Two idler gears in a robot's forearm each run on a 6204 ball bearing, 20 x 47 x 14 mm. Design the fixed pin that carries the bearing's inner ring.

It stands in a bored seat 26 mm across and 3 mm deep, with an M6 thread in the middle of the seat's floor. Measured from that floor, the bearing must begin at 9 mm. Above the bearing comes a retaining plate, 27 mm across with a 6.6 mm hole, which has to clamp the ring. The gears stand in a straight line, so the tooth forces on an idler add up: 2 x 1,250 N at the motor's peak, across the pin at the bearing's middle. The gear case is greased and closed. Two go into each robot, 800 a year.

The pin has two jobs: to centre the bearing on the seat, and to hold it 9 mm up. So it has two diameters. The foot is 25.94 mm across and 9 high, with 0.06 mm clearance in the seat, and its shoulder carries the inner ring. The upper part is 20 mm across and 13.8 long. That is 0.2 shorter than the bearing, so the plate clamps the ring and not the pin.

A 6.6 mm hole runs right through, and one M6 screw holds plate, ring and pin together. The 2,500 N act 7 mm above the shoulder, which gives 17.5 N m and about 23 MPa. C45 needs no hardening for that. At the seat the moment is 40 N m. With 3.1 kN of screw tension over the foot's 13 mm radius the pin would be about to tip; for the foot's face, 7.6 to 24.9 mm across inside its chamfers, to stay shut all round takes 12 kN. So the screw is of class 12.9: tightened with 16 N m, it gives about 15 kN.

Foot and bearing seat are turned in one chucking, which keeps them concentric, and the pin is then parted off and blackened.

The part in CadQuery (millimetres):

```python
"""Idler pin."""

import cadquery as cq

LEAD_IN = 0.5
CLEAR = {3: 3.4, 4: 4.5, 5: 5.5, 6: 6.6, 8: 9, 10: 11, 12: 13.5, 16: 17.5, 20: 22}

SLIP = 0.06

result = (
    cq.Workplane("XY")
    .circle((26 - SLIP) / 2)
    .extrude(9)
    .edges("%CIRCLE")
    .chamfer(LEAD_IN)
    .faces(">Z")
    .workplane()
    .circle(20 / 2)
    .extrude(13.8)
    .faces(">Z")
    .workplane()
    .hole(CLEAR[6])
    .faces(">Z")
    .edges()
    .chamfer(LEAD_IN)
    .faces("<Z")
    .edges(cq.selectors.RadiusNthSelector(0))
    .chamfer(LEAD_IN)
)
```
